An arm carries the thrust of a vertical ball screw forward to a lifting carriage: 568 N steadily and 2.15 kN at peak. Measured from the screw's axis and the nut's seat, the nut has a 28 x 40 mm body above the seat and a 48 mm flange below it with six M5 screws on a 38 mm circle, and the carriage's face lies 82 mm forward. A 2 mm fitting plate, ground at assembly to the measured gap, goes between and leaves the arm's joint face at 80 mm, with M6 screws 14 mm to either side at 10 and 30 mm height. The arm travels 75 mm in a window 54 mm wide and 126 mm high, and a grease gun's 16 mm coupler must come from the front to a nipple 5 mm below the seat; one per machine makes 30 a year.

The window allows 51 mm of height after the travel, and the nut's body wants 40 mm of support, so the arm is a block 50 wide, 40 high and 107 mm long, milled from 6061-T6 bar. It has 2 mm of room on each side.

Peak thrust bends it most at the joint face: 2,150 N × 80 mm = 172 N m. Counting only 36 mm of height, the stress is about 16 MPa, so strength is ample: 6061-T6 yields at about 275 MPa. As a cantilever of that section the arm bends 2,150 × 80³ / (3 × 69,000 × 194,400) = 0.03 mm at peak thrust, so it is stiff enough too.

The coupler, centred 5 mm below the seat, reaches 3 mm above it. I cut a way 18 mm wide and 4 mm deep along the underside, from the front to just short of the nut's bore. The bore runs right through and has a lead-in for the nut. Behind it, 13 mm of metal closes the ring. The M6 threads are 15 mm deep.

CAD program (OpenSCAD, mm):

```openscad
// Nut arm.

$fn = 96;
eps = 0.01;

function pitch(m) = lookup(m, [[5, 0.8], [6, 1]]);  // ISO metric coarse
function core(m) = round(10 * (m - pitch(m))) / 10;  // tap drills

LEAD_IN = 0.5;
FRAME_D = 230;
NUT_D = 28;
NUT_L = 40;
NUT_PCD = 38;
FITTING_T = 2;
NUT_HOLES = [for (a = [0, 45, 135, 180, 225, 315]) NUT_PCD / 2 * [cos(a), sin(a)]];
HOUSING_FOOT = 40;
RAIL_15_TOP = 28;
UPRIGHT_T = 15;
UPRIGHT_BACK = FRAME_D + UPRIGHT_T;
POCKET_R = 6.5;
LIFT_RAIL_SEAT = 1;
LIFT_Y = UPRIGHT_BACK + HOUSING_FOOT;
CARRIAGE_BACK = FRAME_D + LIFT_RAIL_SEAT - RAIL_15_TOP;
NUT_ARM_W = 50;
NUT_ARM_TAIL = 27;
NUT_ARM_SCREWS = [for (s = [-1, 1], z = [10, 30]) [s * 14, z]];
// a grease gun reaches the lift nut's nipple from the front, under plate and arm
GUN_WAY_W = 18;
GUN_WAY_H = 4;
GUN_WAY_END = 18;
NUT_ARM_FRONT = CARRIAGE_BACK + FITTING_T - LIFT_Y;

// A hole from the origin up along z, open at the bottom.
module hole(d, depth) {
    translate([0, 0, -eps])
        cylinder(d = d, h = depth + eps);
}

// Blind thread, drilled three pitches deeper.
module tapped(m, depth) {
    hole(m, depth);
    hole(core(m), depth + 3 * pitch(m));
}

// H7 bore with a lead-in.
module seat(d, depth) {
    hole(d, depth);
    translate([0, 0, -eps])
        cylinder(r1 = d / 2 + LEAD_IN + eps, r2 = d / 2, h = LEAD_IN + eps);
}

module gun_way() {
    length = -2 * (NUT_ARM_FRONT + GUN_WAY_END);
    translate([0, NUT_ARM_FRONT, -eps])
        linear_extrude(GUN_WAY_H + eps)
            offset(r = POCKET_R)
                square([GUN_WAY_W - 2 * POCKET_R, length - 2 * POCKET_R], center = true);
}

module arm() {
    difference() {
        translate([-NUT_ARM_W / 2, NUT_ARM_FRONT, 0])
            cube([NUT_ARM_W, NUT_ARM_TAIL - NUT_ARM_FRONT, NUT_L]);

        seat(NUT_D, NUT_L + eps);

        for (p = NUT_HOLES)
            translate([p.x, p.y, 0])
                tapped(5, 12);

        for (p = NUT_ARM_SCREWS)
            translate([p.x, NUT_ARM_FRONT, p.y])
                rotate([-90, 0, 0])
                    tapped(6, 15);

        gun_way();
    }
}

arm();
```
